Design the sliding inner leg of a levelling jack for a 1.6 t tunnel robot; there are four per machine, 80 a year. Heights are from the leg's lower end. That end stands in a foot socket 70.4 mm square and 43 mm deep, held by M5 screws from two opposite sides at 24 mm. At 656 mm a plate 64 mm square is to be welded on top; it carries the drive nut and brings in up to 15 kN of thrust, which the floor may return 100 mm off centre. The nut's 36 mm barrel hangs 25 mm into the leg, and a screw with a 30 mm end washer runs down inside it. Outside, the leg slides 456 mm through a plastic guide with a 71 mm square opening and 10 mm corners. Grit and water reach it.

A square tube does all of this at once: it can't turn in its guide, it leaves room for the screw, and it needs only sawing to 656 mm, two threads and paint. I take precision tube of S355, 70 mm square with 10 mm corners, which leaves 0.5 mm a side in the guide. Bare, it would rust, so its outside is painted once the plate is welded on; 0.1 mm of paint still leaves 0.4 mm a side. The lowest 43 mm stay bare and go into the foot socket with grease, as there is only 0.2 mm a side there.

Strength doesn't set the wall. At 15 kN a 5 mm wall is loaded to 15,000 / 1,240 = 12 MPa, and a push 100 mm off centre adds about 60 MPa of bending. The ends set it. The 64 mm plate needs something to stand on: a 5 mm wall leaves a 60 mm bore, so the plate rests on 2 mm all round, with 3 mm outside it for the weld. A 3 mm wall would leave a 64 mm bore, and the plate would drop in.

The same wall gives the two M5 screws about six turns of thread, so the foot needs no nuts inside the tube. The 60 mm bore clears the nut's barrel and the end washer.

The model, in build123d:

```python
"""Leg. z = 0 is the underside of the foot, 24 mm below the leg's lower end."""

import math
from functools import cache
from build123d import *

def both(size, middle=0):
    return (middle - size, middle + size)


CENTRE = [(0, 0)]
LEG = 70
LEG_WALL = 5
LEG_Z = (24, 680)
ADD = Mode.ADD
CUT = Mode.SUBTRACT
UP = (Align.CENTER, Align.CENTER, Align.MIN)
WAYS = {"X": Vector(1, 0, 0), "Y": Vector(0, 1, 0), "Z": Vector(0, 0, 1)}


def point(axis, h, u=0.0, v=0.0):
    """The point h along an axis; u and v are the other two coordinates, in x, y, z order."""
    return Vector({"X": (h, u, v), "Y": (u, h, v), "Z": (u, v, h)}[axis])


def on(axis, h):
    """The sketch plane across an axis; its x and y are u and v."""
    return Plane(point(axis, h), point(axis, 0, 1, 0), WAYS[axis] * (-1 if axis == "Y" else 1))


def stand(axis, h, spot=(0, 0), way=1):
    """A place whose z points along (or against) an axis."""
    return Plane(point(axis, h, *spot), point(axis, 0, 1, 0), WAYS[axis] * math.copysign(1, way)).location


def outline(points, radius=0.0):
    """A face through corners (u, v) or (u, v, radius)."""
    corners, ends = [Vector(p[0], p[1]) for p in points], []
    for k, (p, here) in enumerate(zip(points, corners)):
        a, b = (corners[k - 1] - here).normalized(), (corners[(k + 1) % len(points)] - here).normalized()
        r, half = p[2] if len(p) > 2 else radius, math.radians(a.get_angle(b)) / 2
        ends.append((here + a * (r / math.tan(half)), here + (a + b).normalized() * (r / math.sin(half) - r), here + b * (r / math.tan(half))) if r else (here,))
    edges = []
    for here, after in zip(ends, ends[1:] + ends[:1]):
        if len(here) > 1:
            edges.append(Edge.make_three_point_arc(*here))
        if (after[0] - here[-1]).length > 1e-6:
            edges.append(Edge.make_line(here[-1], after[0]))
    return Face(Wire(edges))


def oblong(us, vs, radius=0.0):
    return outline([(us[0], vs[0]), (us[1], vs[0]), (us[1], vs[1]), (us[0], vs[1])], radius)


def prism(axis, face, start, end, mode=ADD):
    """Extrudes a face along an axis."""
    extrude(on(axis, start) * face, amount=abs(end - start), dir=WAYS[axis] * math.copysign(1, end - start), mode=mode)


def boss(axis, d, start, end, spots=CENTRE, mode=ADD):
    with Locations(*[stand(axis, start, spot, end - start) for spot in spots]):
        Cylinder(d / 2, abs(end - start), align=UP, mode=mode)


def hole(axis, d, start, end, spots=CENTRE):
    boss(axis, d, start, end, spots, CUT)


def square_tube(axis, width, height, wall, radius, start, end, centre=(0, 0)):
    prism(axis, oblong(both(width / 2, centre[0]), both(height / 2, centre[1]), radius), start, end)
    prism(axis, oblong(both(width / 2 - wall, centre[0]), both(height / 2 - wall, centre[1]), radius - wall), start, end, CUT)


SHOE_SCREW = [(0, 48)]


@cache
def make_leg():
    with BuildPart() as leg:
        square_tube("Z", LEG, LEG, LEG_WALL, 10, *LEG_Z)
        hole("X", 5, -LEG, LEG, SHOE_SCREW)
    return leg.part


result = make_leg()
```
